A gearbox with a pinion below it must follow a rack while a spring keeps the teeth in mesh; design the plate that carries it. Datum is the pinion's axis, x along the rack, y away from it. The gearbox has a 40 mm spigot and four M5 screws on a 52 mm circle. The plate lies on a steel shelf and swings on a 16 mm pin at (-66, -20), with a bronze bush of 20 mm outside diameter. Four M6 screws in 10 mm sleeves, at x = ±50, y = -48 and 22, keep it from lifting. An M10 rod at x = 68 pulls towards -y with 490 N. A carriage plate stands at y = -113, and the width is limited to 180 mm. Thrust is 1.7 kN, 3.4 kN at peak. A sleeve on the rod meets the carriage plate once the rod has given way by 1 mm, which keeps the swing under half a degree. One hundred a year.

The pin lies on the rack's pitch line, 20 mm from the pinion's axis, so the thrust passes through it and does not turn the plate. The spring pulls 134 mm from the pin and the pinion sits at 66 mm, so 490 N becomes 995 N at the teeth. They push apart with 1,700 x tan 20° = 619 N. At peak it is 3,400 x tan 20° = 1,237 N, more than the spring holds, so the plate swings back until the sleeve stops it. The pinion has then moved 1 x 66 / 134 = 0.5 mm, and 3.5 mm of the teeth's 4 mm are still in mesh.

The plate is 6061, 168 x 145 mm, laser cut. Both seats, for spigot and bush, are bored on the mill, because their distance keeps the pin on the pitch line. Its 20 mm thickness gives the bush length and leaves 5 mm of metal on each side of the M10 thread in the front edge. That thread is 28 mm deep, as aluminium needs more engagement than steel.

The four holes round the sleeves are 13 mm. At half a degree they move about 1.1 mm, and the play is 1.5 mm.

The model, in CadQuery:

```python
"""Motor flange. Swings on the shelf, and follows the rack; the pinion's axis on the origin."""

import math
import cadquery as cq

PITCH = {3: 0.5, 4: 0.7, 5: 0.8, 6: 1, 8: 1.25, 10: 1.5, 12: 1.75, 16: 2}
CLEAR = {3: 3.4, 4: 4.5, 5: 5.5, 6: 6.6, 8: 9, 10: 11, 12: 13.5, 16: 17.5}
pin_grip = 0.02
module = 2
mesh_in = 0.1
rack_h = 20
pinion_teeth = 20
mesh_reach = rack_h - module + module * pinion_teeth / 2 - mesh_in  # from a rack's back to its pinion's axis
gearbox_nose, gearbox_circle = 40, 52
beam_s = 300
beam_front = -beam_s / 2
guide_seat = (40, 15)
guide_y = beam_front - guide_seat[1]
rack_seat = (20, 30)
block_h = 40
plate_back = guide_y - block_h
cross_pinion_y = beam_front + rack_seat[0] + mesh_reach
shelf_back = -50
flange_t, flange_screws, draw_x = 20, [(x, y) for x in (-50, 50) for y in (-140, -70)], 68
pivot_at = (-66, cross_pinion_y - module * pinion_teeth / 2)
pivot_bush = 20
float_hole = 13

front, back = plate_back + 10 - cross_pinion_y, shelf_back - cross_pinion_y
pivot_d = pivot_bush - pin_grip
screw_pitch = gearbox_circle / math.sqrt(2)

result = (
    cq.Workplane("XY", origin=(0, front, 0))
    .box(168, back - front, flange_t, centered=(True, False, False))
    .edges("|Z")
    .fillet(6)
    .faces(">Z")
    .workplane(origin=(0, 0, 0))
    # bored holes with their lead-ins
    .pushPoints([(0, 0)])
    .cskHole(gearbox_nose, gearbox_nose + 1, 90)
    .pushPoints([(pivot_at[0], pivot_at[1] - cross_pinion_y)])
    .cskHole(pivot_d, pivot_d + 1, 90)
    .rarray(screw_pitch, screw_pitch, 2, 2)
    .hole(CLEAR[5])
    .pushPoints([(x, y - cross_pinion_y) for x, y in flange_screws])
    .hole(float_hole)
    # blind thread, drilled two pitches deeper
    .faces("<Y")
    .workplane(origin=(draw_x, front, flange_t / 2))
    .pushPoints([(0, 0)])
    .cboreHole(10 - PITCH[10], 10, 28, 28 + 2 * PITCH[10])
)
```
